An M12 copper stud collects welding-return cables under a tilting cradle. It passes through an 8 mm steel bracket that must never become part of the circuit.

- One piece goes on each side of the bracket, the two facing each other; both are identical.
- Bracket hole 18.5 mm, plate rounded at 25 mm radius about it.
- The stud runs through both pieces, and nuts at their outer ends clamp the stack with up to 5 kN.
- Keep the stud central, clear of the hole's edge.
- At least 30 mm along the surface from nut to bracket, because metal dust settles there.
- Up to 100 V; cable lugs may be warm.
- 240 a year.

Clamped thermoplastics creep when warm, and the nuts then go slack. Phenolic laminate holds its shape, and it turns cleanly from rod at a volume that wouldn't repay a mould.

The body is 40 long, which gives the dust a 40 mm path to bridge and holds the lugs well away from the bracket. At 28 across it bears on a ring of about 350 mm² around the hole, so 5 kN presses it with 14 MPa there, and with about 38 MPa under an M12 nut 18 across.

A spigot of 18 x 2.5 drops into the hole and centres the stud, leaving about 3 mm between copper and steel. Two spigots take up 5 of the plate's 8 mm, so they never meet and the shoulders always seat. The bore is 12.5, an easy slide over the thread.

The part in FreeCAD (millimetres):

```python
"""Stud insulator."""

import FreeCAD as App
import Part
from FreeCAD import Vector

CRADLE_STUD = dict(d=12, insulator_d=28, insulator_l=40, spigot=18)  # only clamps its lugs, which pass the current palm to palm


def bore(d, z0, z1):
    return Part.makeCylinder(d / 2, z1 - z0, Vector(0, 0, z0))


def turned(*profile):
    """Revolves an outline of (radius, height)."""
    points = [Vector(x, 0, z) for x, z in profile]
    face = Part.Face(Part.makePolygon(points + points[:1]))
    return face.revolve(Vector(0, 0, 0), Vector(0, 0, 1), 360)


stud = CRADLE_STUD

r = stud["insulator_d"] / 2
spigot_r = stud["spigot"] / 2
length = stud["insulator_l"]
body = turned((0, -2.5), (spigot_r, -2.5), (spigot_r, 0), (r, 0), (r, length - 1), (r - 1, length), (0, length))
body = body.cut(bore(stud["d"] + 0.5, -2.5, length))

result = body.removeSplitter()
Part.show(result)
```
